Inside a car damper, nitrogen must be kept apart from oil by a part that moves freely between them.

- Cylinder: honed steel, 34 mm bore.
- Nitrogen above at 25 to 40 bar, oil below at nearly the same pressure.
- Seal: the O-ring already used elsewhere in the damper, 30 mm inside with a 2 mm cord.
- In the hardest bump on a cold day the damper's own piston comes up from below. Its central post and M12 nut, 21 mm across the corners, then reach up to 8 mm above the plane of this part's lower face. The wider shims stay below that plane.
- It may be up to 20 mm tall and should be light, as it follows every stroke.
- Oil from -15 to 90 °C; 800 a year.

Pressure is almost equal on both sides, so strength hardly matters; weight and guidance do. I turn it from 6061 aluminium, 33.9 mm across and 16 mm tall, and it weighs about 21 g.

The lower face is hollowed to a cup 25 mm wide and 13 mm deep. The rising nut enters it with 2 mm to spare at its corners and 5 mm above. A solid piston would have to sit at least 8 mm higher and take that length from the gas. A 3 mm floor remains.

The O-ring groove is at mid-height, 2.7 mm wide with a 30.8 mm root. That squeezes the cord by a fifth and leaves 2.9 mm of wall behind it. Both outer rims have 0.5 mm chamfers, so they don't scrape the bore.

The model, in OpenSCAD:

```openscad
// Floating piston. The piston nut enters its cup at full bump.

$fn = 96;

EDGE = 0.5;  // chamfer on turned edges
PLAY = 0.05;  // running and slip fits, off the shaft
TUBE_BORE = 34;
RING_ROOT = 30.8;
RING_W = 2.7;
GAS_ROOM_D = 25;
FLOAT_H = 16;
FLOAT_CUP = 13;

d = TUBE_BORE - 2 * PLAY;
eps = 0.01;

module groove() {
    translate([0, 0, (FLOAT_H - RING_W) / 2])
        difference() {
            cylinder(d = TUBE_BORE, h = RING_W);
            translate([0, 0, -eps])
                cylinder(d = RING_ROOT, h = RING_W + 2 * eps);
        }
}

module piston() {
    difference() {
        hull() {
            cylinder(d = d - 2 * EDGE, h = FLOAT_H);
            translate([0, 0, EDGE])
                cylinder(d = d, h = FLOAT_H - 2 * EDGE);
        }
        translate([0, 0, -eps])
            cylinder(d = GAS_ROOM_D, h = FLOAT_CUP + eps);
        groove();
    }
}

piston();
```
